The main lifting surface of a 195 g indoor model aeroplane that must fly at 4 m/s or slower. Datum: middle of the leading edge; runs are measured aft along the surface, in mm.
- Span: 660 at most. Area of this piece: at least 0.21 m².
- It ends at run 454 in a straight joint 566 long, 6 high, against a carbon strip. That end lies 445.5 aft of the datum and 6.8 toward the belly, turned 27° toward the belly from the front.
- Motor plate: 44 wide, its rear face 20° off square to the wing's front. That face meets the line of the sheet's back face at run -0.1 and of its belly face at run -2.3, just ahead of the datum.
- Two body tabs, 6 thick and up to 24 long, pass through on the centreline at runs 140 and 255.
- A straight rod, 3 in diameter and 285 long, lies across at run 54, in mid-thickness.
- The wing must be stiff along the span without added weight.
- Production: 20 a year.

Stiffness comes from shape. A 6 mm foam sheet bowed 38 mm is about 40 times as stiff along the span as a flat one, at the same weight. Foam takes a set when warm, so the outline is laser-cut flat and then curved over a simple form. That allows bending about one axis only: inside radii of 250 and 620 mm toward the belly, then 450 mm back, with flats between.

The plan is rounded at the front and widest, about 600 mm, near run 330. This gives about 0.237 m².

The rod's groove is cut 4.5 mm deep from the belly face, which puts the rod in the middle of the sheet. It lies in the front flat. The tab slots are 24 × 6.2 mm. At the nose a lip 44 mm wide is bevelled 20°, so the motor plate bonds to the full thickness of the wing.

The model, in FreeCAD:

```python
"""Main wing. The cambered sheet from the leading edge to the rear spar, the carbon strip.
The origin is the mouth of the fish-shaped body, 6.5 toward the belly and 1.4 ahead of the middle of the leading edge.
x runs toward the belly, y along the span to the left tip, z forward; a station is a distance behind the mouth."""

from math import cos, radians, sin

import FreeCAD as App
import Part
from FreeCAD import Vector

SPAN = 600
FOAM = 6  # every sheet
PLAY = 0.2  # of tabs in their slots
WING_X, WING_STATION, NOSE_SLOPE = -6.5, 1.4, -18
CAMBER = [(62, 250, 11), (7, 620, 22), (30, 450, -6)]
JOINT_LAND = 20
PLAN = [(0, 60), (11, 120), (43, 180), (95, 229), (157, 267), (230, 291), (315, SPAN / 2), (390, 297)]
JOINT_HALF = 283
FRONT_TABS = (140, 255)
TAB_ROOT = 24
FRONT_SPAR_D, FRONT_SPAR_L, FRONT_SPAR_RUN = 3, 285, 54  # bamboo rod, bedded in a groove that foaming glue fills
GROOVE_DEPTH = (FOAM + FRONT_SPAR_D) / 2  # from the belly face; the rod lies in the sheet's middle
MOTOR_X, THRUST_TILT = 0.5, 2
PLATE = 44


STRETCHES = [s for length, radius, turn in CAMBER for s in ((length, 0), (radians(abs(turn)) * (radius + FOAM / 2), turn))]
REAR_RUN = sum(length for length, _ in STRETCHES)
JOINT_RUN = REAR_RUN + JOINT_LAND


def on_wing(run, lift=0):
    """(x, z) from the mouth of the point at that run, lifted from the wing's middle toward the belly."""
    x, z, slope = WING_X, -WING_STATION, radians(NOSE_SLOPE)
    for length, turn in STRETCHES:
        step = min(run, length)
        if turn and step > 0:
            radius, end = length / radians(turn), slope + radians(turn) * step / length
            x, z, slope = x + radius * (cos(slope) - cos(end)), z + radius * (sin(slope) - sin(end)), end
        else:
            x, z = x + step * sin(slope), z - step * cos(slope)
        run -= step
    return x + run * sin(slope) + lift * cos(slope), z - run * cos(slope) + lift * sin(slope)


def wing_point(run, lift, y=0):
    x, z = on_wing(run, lift)
    return Vector(x, y, z)


def camber_edges(lift, start, end):
    """Lines and arcs of the wing section between two runs."""
    edges, run = [], 0
    for length, turn in STRETCHES:
        a, b = wing_point(run or start, lift), wing_point(run + length, lift)
        curve = Part.Arc(a, wing_point(run + length / 2, lift), b) if turn else Part.LineSegment(a, b)
        edges.append(curve.toShape())
        run += length
    return [*edges, Part.makeLine(wing_point(run, lift), wing_point(end, lift))]


def run_at_plate(lift):
    """Where the wing's nose flat, carried on, meets the motor plate."""
    x, z = on_wing(0, lift)
    tilt = radians(THRUST_TILT)
    return (z * cos(tilt) - (x - MOTOR_X) * sin(tilt)) / cos(radians(NOSE_SLOPE) - tilt)


def leading_edge():
    """One half of the wing's outline ahead of the rear sheet, in the flat: x is the run, y the half span."""
    curve = Part.BSplineCurve()
    curve.interpolate([Vector(x, y, 0) for x, y in (*PLAN, (JOINT_RUN, JOINT_HALF))])
    return curve.toShape()


edge = leading_edge()
points = edge.discretize(41)
outline = [
    points[0] - edge.tangentAt(edge.FirstParameter) * (edge.Length / 40),
    *points,
    points[-1] + edge.tangentAt(edge.LastParameter) * (edge.Length / 40),
]


def rail(lift, side):
    curve = Part.BSplineCurve()
    curve.interpolate(
        Points=[wing_point(point.x, lift, side * point.y) for point in outline],
        Parameters=[float(k) for k in range(len(outline))],
    )
    return curve.toShape()


def extrude_both(wire, amount):
    """Solid of a section in the xz plane, that far to each side."""
    return Part.Face(wire).translated(Vector(0, -amount, 0)).extrude(Vector(0, 2 * amount, 0))


def polygon(*corners):
    """Closed outline through (run, lift) corners."""
    return Part.makePolygon([wing_point(run, lift) for run, lift in (*corners, corners[0])])


section = []
for side in (-1, 1):
    section += camber_edges(side * FOAM / 2, 0, JOINT_RUN)
for run in (0, JOINT_RUN):
    section.append(Part.makeLine(wing_point(run, -FOAM / 2), wing_point(run, FOAM / 2)))
wing = extrude_both(Part.Wire(Part.sortEdges(section)[0]), SPAN / 2 + 10)

# the edge stands square to the sheet
edge_faces = [Part.makeRuledSurface(rail(-FOAM, side), rail(FOAM, side)) for side in (1, -1)]
pieces, _ = wing.generalFuse(edge_faces)
wing = max(pieces.Solids, key=lambda solid: solid.Volume)

# slots for the belly half's tabs
for run in FRONT_TABS:
    front, rear = run - TAB_ROOT / 2, run + TAB_ROOT / 2
    slot = polygon((rear, FOAM), (front, FOAM), (front, -FOAM), (rear, -FOAM))
    wing = wing.cut(extrude_both(slot, (FOAM + PLAY) / 2))

# groove for the front spar
belly, back = FOAM / 2, -FOAM / 2
front, rear = FRONT_SPAR_RUN - FRONT_SPAR_D / 2, FRONT_SPAR_RUN + FRONT_SPAR_D / 2
half = FRONT_SPAR_L / 2
tip = half + FRONT_SPAR_D / 2
groove = Part.Wire([
    Part.makeLine(wing_point(front, belly, -half), wing_point(front, belly, half)),
    Part.Arc(wing_point(front, belly, half), wing_point(FRONT_SPAR_RUN, belly, tip), wing_point(rear, belly, half)).toShape(),
    Part.makeLine(wing_point(rear, belly, half), wing_point(rear, belly, -half)),
    Part.Arc(wing_point(rear, belly, -half), wing_point(FRONT_SPAR_RUN, belly, -tip), wing_point(front, belly, -half)).toShape(),
])
depth = wing_point(FRONT_SPAR_RUN, belly - GROOVE_DEPTH) - wing_point(FRONT_SPAR_RUN, belly)
wing = wing.cut(Part.Face(groove).extrude(depth))

# a lip, bevelled so that the motor plate is bonded to the wing over its whole width
lip = polygon((0, belly), (run_at_plate(belly), belly), (run_at_plate(back), back), (0, back))
wing = wing.fuse(extrude_both(lip, PLATE / 2)).removeSplitter()

result = wing
Part.show(result)
```
